Design the wheel that drives a rubber track through the steel bars of its cores. Datum is the track's middle plane, outboard positive.

Bars come every 90 mm. Each is 24 wide, narrowing to a 14 flat that faces the wheel, 11 inside the cords. Horns beside them stand 39 apart. Midway between bars the rubber has a pocket for a tooth, 12 deep from the cords: 32.5 across the track and 63 along it at the cords, 26 and 48 at its floor. The motor turns at 82 rpm, and the track should run at 4 km/h.

The shaft has a taper of 1 in 10, 55 in diameter at -22 and ending at 38, with a key 14 wide whose top is 29 from the axis. A plate and nut draw the wheel on from outboard. A seal ends at -24. Peak torque is 1,320 N m, both ways.

Grit wears the teeth, and mud packs the gaps. 600 a year.

At 82 rpm, 4 km/h means 813 mm a turn, which is nine bars of 90. The pitch radius is then 129 and the peak pull 10.2 kN. A tooth is over 50 thick at its root, so wear decides the material and not bending. I cast it in 42CrMo4 with its teeth, then quench and temper the whole.

Each gullet is 29 wide at the floor and opens to 52, so a bar seats on its flat with room for mud beside it. Teeth are 32 wide, 3.5 clear of each horn, and narrow to about 25 at the tip to find the gap.

A 16 mm web with nine holes joins the rim to an 86 hub. The hub runs from -22, 2 clear of the seal, to 40, so it stands 2 past the taper and the plate can draw it on. The teeth stay as cast. The bore is turned, the keyway broached, and the taper ground after hardening.

The part in CadQuery (millimetres):

```python
"""Sprocket."""

import math
import cadquery as cq

TEETH = 9
DRAFT, STOCK, LEAD_IN = 1.5, 3, 1  # of the sand castings; the usual chamfer
PITCH = 90
SEAT_H = -11
SLIP = 0.04
CAST_R = 6
CONE_D = 55
CONE_SLOPE = 0.1
KEY = (14, 9, 45)
KEY_FLOOR = 20
KEY_ROOM = 0.4
HUB_ZS = (-22, 40)
SPROCKET_HUB_D = 86
TOOTH_W, TOOTH_TIP_W, TOOTH_TIP, GULLET, GULLET_R, TOOTH_R = 32, 24, 137, (29, 52), 10, 5
SPROCKET_RIM_R, SPROCKET_WEB, SPROCKET_HOLE_D, SPROCKET_HOLE_R = 102, 16, 28, 73
PITCH_R = TEETH * PITCH / 2 / math.pi
SIDES = (-1, 1)


def both_ends(half):
    """A closed half section (r, z) from the part of it above z = 0."""
    return [*half, *[(r, -z, *rest) for r, z, *rest in reversed(half) if z]]


def outline(points):
    """A closed outline; a third number rounds that corner."""
    corners = [p[:2] for p in points]
    sketch = cq.Sketch().polygon([*corners, corners[0]])
    for a, b, radius in [p for p in points if len(p) > 2]:
        sketch = sketch.reset().vertices(cq.selectors.NearestToPointSelector((a, b, 0))).fillet(radius)
    return sketch.reset()


def turned(points):
    """A half section (r, z) revolved about the Z axis."""
    return cq.Workplane("XZ").placeSketch(outline(points)).revolve(360, (0, 0, 0), (0, 1, 0))


def polar(radius, degrees):
    return radius * math.cos(math.radians(degrees)), radius * math.sin(math.radians(degrees))


def rise(length, degrees=DRAFT):
    return length * math.tan(math.radians(degrees))


def lightening_hole(diameter, web):
    """Cast through a web, with draft from the parting."""
    return turned(both_ends([(diameter / 2, 0), (diameter / 2 + rise(web, 5), web), (0, web)]))


def on_cone(z, press=0):
    """A point (r, z) on the taper that carries the sprocket."""
    return (CONE_D + press - CONE_SLOPE * (z - HUB_ZS[0])) / 2, z


def sprocket_casting():
    """The teeth are left as cast; a gullet lies on +x."""
    seat = PITCH_R + SEAT_H
    gullet = [(TOOTH_TIP, -GULLET[1] / 2, TOOTH_R), (seat, -GULLET[0] / 2, GULLET_R), (seat, GULLET[0] / 2, GULLET_R), (TOOTH_TIP, GULLET[1] / 2, TOOTH_R)]
    teeth = [(*polar(math.hypot(a, b), math.degrees(math.atan2(b, a)) + 360 * k / TEETH), radius) for k in range(TEETH) for a, b, radius in gullet]
    hub, ends = SPROCKET_HUB_D / 2, (HUB_ZS[0] - STOCK, HUB_ZS[1] + STOCK)
    faces = [[(0, end), (hub, end), (hub + rise(abs(end)), way * SPROCKET_WEB / 2, CAST_R), (SPROCKET_RIM_R, way * SPROCKET_WEB / 2, CAST_R - 2),
              (SPROCKET_RIM_R + 1, way * TOOTH_W / 2, CAST_R / 2), (seat + 4, way * TOOTH_W / 2), (TOOTH_TIP + 3, way * TOOTH_TIP_W / 2)] for way, end in zip(SIDES, ends)]
    hole = lightening_hole(SPROCKET_HOLE_D, SPROCKET_WEB).val()
    return (
        cq.Workplane("XY")
        .placeSketch(outline(teeth))
        .extrude(ends[1], taper=DRAFT)
        .mirror("XY", union=True)
        .intersect(turned([*faces[0], *faces[1][::-1]]))
        .polarArray(SPROCKET_HOLE_R, 180 / TEETH, 360, TEETH)
        .cutEach(lambda loc: hole.moved(loc))
    )


SPROCKET_BORE = [(CONE_D / 2 + LEAD_IN, HUB_ZS[0]), on_cone(HUB_ZS[0] + LEAD_IN), on_cone(HUB_ZS[1])]
KEYWAY_TOP = KEY_FLOOR + KEY[1] + KEY_ROOM

keyway = cq.Workplane("XY").box(KEYWAY_TOP, KEY[0] + SLIP, 2 * HUB_ZS[1]).translate((KEYWAY_TOP / 2, 0, 0))

result = (
    sprocket_casting()
    .intersect(turned([*SPROCKET_BORE, (2 * PITCH_R, HUB_ZS[1]), (2 * PITCH_R, HUB_ZS[0])]))
    .cut(keyway)
)
```
